Five motor leads must pass a spinning rotor and end in a connector under a circuit board. Datum: the motor axis, and z = 0 at the rear plate's front face, rearward positive.

- Leads: three of 1.5 mm and two of 0.6 mm, leaving the winding between z = -17.9 and -17.2 toward +x.
- Rotor: 68 mm diameter, front face at z = -15.5, rear face at z = -1.5, 4,560 rpm. Leads must never touch it.
- Way up: a channel 9 mm wide, out to x = 38.3, with its floor at z = -19.5.
- Way in: a groove 3 mm deep in the plate, 9 mm wide at the channel, 14.4 mm from x = 26.5 inward and 27 mm at the screw holes, then a slot 14.4 x 4.4 mm through it at x = 23.
- The plate has 2.4 mm holes at x = 20.5, y = ±10.5.
- Board underside at z = 7.5. Its pins stand at x = 23: power at y = -5, 0, 5, sensor at y = ±2.5.
- Bought receptacles: 2.2 and 1.0 mm diameter, 6.5 mm long.
- 1,500 a year.

The part is an L-shaped trough whose floor always faces the rotor. The leads are laid in from the far side, and the floor keeps them off the rotor. The floor is 0.9 mm thick and the side walls 0.8 to 0.9 mm. The leg's inner face lies at x = 35 and the arm's underside at z = -0.5, each 1.0 mm from the rotor.

At the foot the floor stops, and the leads enter between the two side walls. Their stiffness alone is not enough there for leads that must never touch: the floor ends at z = -13.25, the rotor reaches forward to z = -15.5, and the leads bend round its edge with about 1 mm to spare. So, before the rotor goes in, they are bedded in silicone on the channel's floor from x = 29 to 33, no higher than z = -16.5, which is 1 mm short of the rotor. The bend is held at its other end too, by silicone in the leg from z = -12.5 to -4.5, or a pull on the leads could draw it tight against the rotor's edge. The power leads are insulated with PTFE, to which silicone bonds only if it is etched, so the winding's designer is asked for etched leads. Along the arm the trough widens, because the leads must spread to the wider spacing of the board's pins.

A nose of 14 x 4 mm rises through the plate to z = 6.9, 0.6 mm short of the board, with five bores for the receptacles. Two ears take M2 threaded inserts under the plate's holes.

A mould for this curved trough and its crossing bores would need slides. At 1,500 a year it is printed in PA12 powder, with 0.4 mm of total play in channel and slot for the printed surface. The receptacles' bores have only 0.1 mm, which powder printing does not hold, so the nose is printed solid and they are drilled to 2.3 and 1.1 mm afterwards, through a guide plate that sets their spacing. The drills are flat-ended and stop at z = 0.4: a pointed 2.3 mm drill would leave only 0.2 mm of the floor beneath. The model below is the finished part; with DRILLED set to False it is the part to print.

The part in CadQuery (millimetres):

```python
"""Motor plug. A trough with its floor toward the rotor. It fits one way only, and the board plugs on to its nose; z = 0 is the rear plate's front face."""

import cadquery as cq

PRINT_PLAY = 0.4  # round the motor plug
END_GAP = 0.3  # between the plug's foot and the channel's floor
LEAD = 0.3  # lead-in chamfer
BREAK = 0.2  # sets the leads a little forward, in the groove and at the winding
BODY_D = 80
DOWEL_PROUD = 3.5
FLANGE_PROUD = 1
CAP_L = 6.5
RING2_L = 14
LUG_L, RIM_L = 9.5, 4
FIN_L = 17
Z_FLANGE = DOWEL_PROUD
Z_CAP = Z_FLANGE + FLANGE_PROUD
Z_RING2 = Z_CAP + CAP_L
Z_HOUSING = Z_RING2 + RING2_L
Z_FINS = Z_HOUSING + LUG_L + RIM_L
Z_PLATE = Z_FINS + FIN_L
HOUSING_FLOOR = 11
HUB_SHOULDER = 15
COIL_BUILD = 1.2
COAT_T = 0.2
LINK_T = 1.5
Z_STATOR = Z_HOUSING + HUB_SHOULDER
CHANNEL_W = 9
LEAD_WAY_DEPTH = 3
PHASE_SLOTS, SENSOR_SLOTS = (-2, 0, 2), (-1, 1)  # their places side by side
LEAD_PAD_X = 23
LEAD_PAD_PITCH = 2.5
LEAD_RISE_X = 36.8
LEAD_BEND = 4.6
LEAD_ROOM = 0.9
PLUG_WALL, PLUG_BACK_X, PLUG_FAN_X, PLUG_NOSE_W = 0.9, 37, 26.5, 4
PLUG_EAR_AT = (20.5, 10.5)
PLUG_EAR_D = 5.6
INSERT_D = 3
INSERT_L = 3
PHASE_SOCKET_D = 2.2
SENSOR_SOCKET_D = 1
RECEPTACLE_L = 6.5
RECEPTACLE_PLAY = 0.1
DRILLED = True  # False leaves out the receptacles' bores, for the print
PLUG_NOSE_L = 2 * max(PHASE_SLOTS) * LEAD_PAD_PITCH
Z_LEADS = Z_PLATE + LEAD_WAY_DEPTH / 2 - BREAK
Z_RECEPTACLES = Z_LEADS - LEAD_ROOM


def holes_from_rear(points, z, d, depth):
    """Holes that run forward from z, toward -z."""
    return cq.Workplane("XY", origin=(0, 0, z)).pushPoints(points).circle(d / 2).extrude(-depth)


PHASE_PADS = [(LEAD_PAD_X, slot * LEAD_PAD_PITCH) for slot in PHASE_SLOTS]
SENSOR_PADS = [(LEAD_PAD_X, slot * LEAD_PAD_PITCH) for slot in SENSOR_SLOTS]
PLUG_HOLES = [(PLUG_EAR_AT[0], k * PLUG_EAR_AT[1]) for k in (-1, 1)]

COIL_END = COAT_T + COIL_BUILD
PLUG_FOOT = Z_HOUSING + HOUSING_FLOOR + END_GAP - Z_PLATE
PLUG_TROUGH_W = CHANNEL_W - PRINT_PLAY - 2 * PLUG_WALL
Z_LINKS = Z_STATOR - COIL_END - LINK_T / 2 - BREAK


def plug_fan(start_x, end_x, play=0):
    """The leads' trough, seen along the axis; it widens from the leg toward the nose."""
    wide, narrow = (PLUG_NOSE_L + PLUG_NOSE_W + play) / 2, (CHANNEL_W - PRINT_PLAY + play) / 2
    half = [(start_x, wide), (PLUG_FAN_X, wide), (LEAD_RISE_X - LEAD_BEND, narrow), (end_x, narrow)]
    return (
        cq.Workplane("XY", origin=(0, 0, PLUG_FOOT))
        .polyline([(x, -y) for x, y in half] + half[::-1])
        .close()
        .extrude(LEAD_WAY_DEPTH - PLUG_FOOT)
    )


def inside_lead_bend(distance):
    """What lies more than that distance inside the leads' bend, toward the rotor."""
    x, z = LEAD_RISE_X - distance, Z_LEADS - Z_PLATE - distance
    return (
        cq.Workplane("XY", origin=(x - BODY_D / 2, 0, z - BODY_D / 2))
        .box(BODY_D, BODY_D, BODY_D)
        .edges("|Y")
        .fillet(LEAD_BEND - distance)
    )


nose_top = Z_RECEPTACLES + RECEPTACLE_L - Z_PLATE
trough = plug_fan(LEAD_PAD_X + SENSOR_SOCKET_D / 4, BODY_D / 2, -2 * PLUG_WALL).cut(
    inside_lead_bend(LEAD_ROOM)
)

nose = (
    cq.Workplane("XY", origin=(LEAD_PAD_X, 0, LEAD_WAY_DEPTH))
    .slot2D(PLUG_NOSE_L + PLUG_NOSE_W, PLUG_NOSE_W, 90)
    .extrude(nose_top - LEAD_WAY_DEPTH)
    .faces(">Z")
    .chamfer(LEAD)
)
ears = (
    cq.Workplane("XY", origin=(PLUG_EAR_AT[0], 0, PLUG_FOOT))
    .slot2D(2 * PLUG_EAR_AT[1] + PLUG_EAR_D, PLUG_EAR_D, 90)
    .extrude(LEAD_WAY_DEPTH - PLUG_FOOT)
)
# the leads come in between its two feet; silicone holds their bend at both ends
lead_entry = (
    cq.Workplane("XY", origin=(0, 0, Z_LINKS + LEAD_BEND - Z_PLATE))
    .rect(BODY_D, PLUG_TROUGH_W)
    .extrude(-FIN_L)
)
plug = (
    plug_fan(PLUG_EAR_AT[0], PLUG_BACK_X)
    .union(ears)
    .union(nose)
    .cut(inside_lead_bend(LEAD_ROOM + PLUG_WALL))
    .cut(trough)
    .cut(lead_entry)
)
if DRILLED:  # after printing, with flat-ended drills
    for points, d in ((PHASE_PADS, PHASE_SOCKET_D), (SENSOR_PADS, SENSOR_SOCKET_D)):
        plug = plug.cut(holes_from_rear(points, nose_top, d + RECEPTACLE_PLAY, RECEPTACLE_L))
plug = plug.cut(holes_from_rear(PLUG_HOLES, LEAD_WAY_DEPTH, INSERT_D, 2 * INSERT_L))

result = plug
```
